The mouth of a mower's grass bag is framed in wire, and this piece closes it at the top.

- It runs level between the frame's two side wires, whose inner faces are 288.7 mm apart, and is joined to both.
- A carrying loop stands on it, with legs 22 mm to each side of the middle. The hand pulls at its far end, 86 mm behind the bar's centre and 118 mm from it along the loop's slope.
- The full bag, 100 N, is lifted by that loop.
- The cloth's front edge is folded round the bar and must not fray on it.
- The mower's sprung door rests on the bar with about 15 N and should close evenly along it.
- Wet grass, outdoor storage.
- 100,000 a year.

A plain round bar is all that's needed: smooth for the cloth, straight for the door, and simply cut from wire.

The lift decides its thickness. Each leg of the loop brings 50 N, 122 mm from the nearer end, so the bar bends with 6.1 N m. At 7 mm that is 181 MPa. The loop's reach also twists the bar. Off the mower, the bag swings down until its weight hangs under the hand, and the loop then lies almost level. So its whole 118 mm counts, and each half is twisted with 5.9 N m, about 87 MPa in shear. Together they make some 236 MPa, against a yield of 355 MPa for S355. At 6 mm the bending alone would be 288 MPa, and with the twist 375 MPa, past the yield.

It is cut to 288.5 mm, which leaves about 0.1 mm at each end, little enough for a resistance weld. It is zinc plated after welding, so the joints are covered too.

The model, in OpenSCAD:

```openscad
// Bag bar. The top of the mouth, which carries the handle. Drawn upright along z with its middle at the origin; on the bag it lies level.

$fn = 96;

RIM_Z = 33;
BASE_REAR = 400;
DOOR_Y = 244;
DOOR_Z = 189;
DOOR_OPEN = 55;
DOOR_RIB = 184;
WIRE_D = 7;
CLOTH = 0.5;
BAG_HALF = 155;
BAG_TAPER = 3.5;

function polar(radius, angle, start = [0, 0]) = start + radius * [cos(angle), sin(angle)];

WIRE_R = WIRE_D / 2;
BAG_HEAD = polar(-WIRE_R - CLOTH, DOOR_OPEN + 90, polar(DOOR_RIB, DOOR_OPEN, [DOOR_Y, DOOR_Z]));  // the door rests on this bar
BAG_FOOT = [BASE_REAR + WIRE_R + CLOTH - 0.05, RIM_Z + 5];  // the mouth's lower bar, which leans on the mower's back

function bag_half(y) = BAG_HALF + (y - BAG_FOOT[0]) * tan(BAG_TAPER);

function wire_x(y) = bag_half(y) - CLOTH - WIRE_R;

HEAD_BAR_L = round(10 * (2 * (wire_x(BAG_HEAD[0]) - WIRE_R) - 0.25)) / 10;
d = WIRE_D;
length = HEAD_BAR_L;

cylinder(h = length, d = d, center = true);
```
